- One guest's cheese pan in a table grill, slid in under a heater. It holds at least 50 ml. 600,000 a year.
- Datum: the deck it slides on; radii are from the grill's axis.
- Room: a 60° sector. Uprights on its two edge lines stand up to 6 mm into it, and ridges 2 mm high and 14.5 mm wide on each side of those lines steer the pan.
- Inner stop: a round vertical wall, radius 35.75 mm, straight up to 14.5 mm.
- Outer edge: a rim 3 mm high from radius 143 to 148.5 mm. The pan is lifted over it.
- Heater: underside 32 mm up, at radius 110 mm.
- A plastic handle of about 11 g starts at radius 156.5 mm. Its slot is 20.8 mm wide, 3.6 mm high and 20 mm deep, its middle 15.5 mm up; crush ribs in it leave 19.9 by 2.9 mm for the tang; a tooth 3.4 mm wide catches with its back at radius 173 mm.
- Empty, the pan must lie flat. Held by the handle, it is scraped with 5 N at its middle.

The sector calls for a wedge. The dish is a triangle with 18 mm corners, 12 mm high, and holds about 70 ml. Its nose reaches the inner stop with its edge at 12 mm, where the wall is still straight.

It is drawn from 0.5 mm DC01 steel and PTFE coated. Walls at 70° and large corners suit the draw and let cheese slide out.

The tang is 20 mm wide and part of the same sheet. It cranks up 5 mm, passing well over the deck's rim to the slot. Scraping with 5 N gives 300 N·mm at the handle's mouth. A flat strip would see 360 MPa and bend; two beads, 2.5 mm deep, bring it to about 50 MPa and also make the tang 3 mm high, which fills the slot's height between its ribs.

A 4.5 mm square hole takes the handle's tooth with 0.2 mm of play behind it. Dish, tang and handle balance about 25 mm from the dish's middle. The flat bottom reaches 32 mm, so the empty pan stays down.

The model, in CadQuery:

```python
"""Pan. z = 0 is its underside, which lies on the deck.

The origin is the middle of the dish, 96 mm from the grill's axis; +X points outward, to the handle.
"""

import math
import cadquery as cq

PAN_T = 0.5
PAN_H, PAN_IN, PAN_CORNER, PAN_SLOPE, PAN_ROUND, PAN_FLANGE = 12, 38, 18, 70, 2.5, 2.2
TANG_W = 20
TANG_FLARE = 20
TANG_Z = 17
BEAD_Y = 5.5
TANG_PROFILE = [(-80, PAN_H, 0), (43, PAN_H, 5), (51, TANG_Z, 5), (100, TANG_Z, 0)]  # crank
BEAD_PROFILE = [(-4, 0.2, 0), (-2.2, 0, 1.2), (0, -3.6, 1.2), (2.2, 0, 1.2), (4, 0.2, 0)]  # rounded, it is 2.5 deep
HANDLE_X = 60.5
SLOT_L = 20
TOOTH_X = 16.5
CATCH = 4.5
CATCH_PLAY = 0.2
CATCH_X = HANDLE_X + TOOTH_X + CATCH_PLAY - CATCH / 2


def tan(degrees):
    return math.tan(math.radians(degrees))


def downward(z):
    return cq.Plane((0, 0, z), (1, 0, 0), (0, 0, -1))


def contour(workplane, profile, depth):
    """The line that runs depth under a sheet's top face."""
    ways = [(cq.Vector(*b[:2]) - cq.Vector(*a[:2])).normalized() for a, b in zip(profile, profile[1:])]
    corners = list(zip(profile, ways[:1] + ways, ways + ways[-1:]))
    points = [
        cq.Vector(*p[:2]) + (a + b).cross(cq.Vector(0, 0, 1)) * (depth / (1 + a.dot(b)))
        for p, a, b in corners
    ]
    line = workplane.moveTo(points[0].x, points[0].y)
    for point, (p, a, b) in list(zip(points, corners))[1:-1]:
        turn = a.cross(b).z
        radius = p[2] + math.copysign(depth, turn)
        reach = radius * abs(turn) / (1 + a.dot(b))
        first, last = point - a * reach, point + b * reach
        line = line.lineTo(first.x, first.y).tangentArcPoint(last, relative=False)
    return line.lineTo(points[-1].x, points[-1].y), points[0], points[-1]


def closed(workplane, profile, depth, z, ledge=0):
    """The section between that line, drawn on outward by a ledge, and the height z."""
    line, start, end = contour(workplane, profile, depth)
    if ledge:
        line = line.lineTo(end.x + ledge, end.y)
    return line.lineTo(end.x + ledge, z).lineTo(start.x, z).close()


def under(profile, depth):
    """All that lies under that line. A pressing is its form at depth 0, less its form one thickness down."""
    section = closed(cq.Workplane("XZ", origin=(0, 75, 0)), profile, depth, -25, ledge=15)
    return section.extrude(150)


def dish_edges(z):
    """Selects the outline of the dish at the height z."""
    return cq.selectors.BoxSelector((-60, -60, z - 0.1), (40, 60, z + 0.1), boundingbox=True)


def dish_outline(grow):
    side = PAN_IN + grow
    tip = (-2 * side, 0)
    return (
        cq.Sketch()
        .polygon([tip, (side, -side * tan(60)), (side, side * tan(60)), tip])
        .vertices()
        .fillet(PAN_CORNER + grow)
    )


def pan_outline():
    """The trimmed pan's outline with the tooth's hole, as a prism taller than the pan."""
    base = cq.Workplane("XY", origin=(0, 0, -TANG_Z))
    tang = base.box(HANDLE_X + SLOT_L, TANG_W, 3 * TANG_Z, centered=(False, True, False))
    root = PAN_IN + PAN_FLANGE
    flare = cq.selectors.BoxSelector(
        (root - 1, -TANG_W / 2 - 1, -TANG_Z), (root + 1, TANG_W / 2 + 1, 2 * TANG_Z)
    )
    catch = (
        cq.Workplane("XY", origin=(CATCH_X, 0, -2 * TANG_Z))
        .rect(CATCH, CATCH)
        .extrude(5 * TANG_Z)
        .edges("|Z")
        .fillet(0.4)
    )
    return (
        base.placeSketch(dish_outline(PAN_FLANGE))
        .extrude(3 * TANG_Z)
        .union(tang)
        .edges("|Z and >X")
        .fillet(3)
        .edges(flare)
        .fillet(TANG_FLARE)
        .cut(catch)
    )


def pan_form(depth):
    dish = (
        cq.Workplane(downward(PAN_H - depth))
        .placeSketch(dish_outline(depth * tan(PAN_SLOPE / 2)))
        .extrude(PAN_H - PAN_T, taper=90 - PAN_SLOPE)
    )
    form = (
        under(TANG_PROFILE, depth)
        .cut(dish)
        .edges(dish_edges(PAN_H - depth))
        .fillet(2 - depth)
        .edges(dish_edges(PAN_T - depth))
        .fillet(PAN_ROUND + depth)
    )
    for y in (-BEAD_Y, BEAD_Y):
        crank = contour(cq.Workplane("XZ", origin=(0, y, 0)), [(0, PAN_H, 0), *TANG_PROFILE[1:]], 0)[0]
        section = closed(cq.Workplane("YZ", origin=(0, y, PAN_H)), BEAD_PROFILE, depth, 1)
        form = form.cut(section.sweep(crank.wire(), transition="transformed"))
    return form


result = pan_outline().intersect(pan_form(0)).cut(pan_form(PAN_T))
```
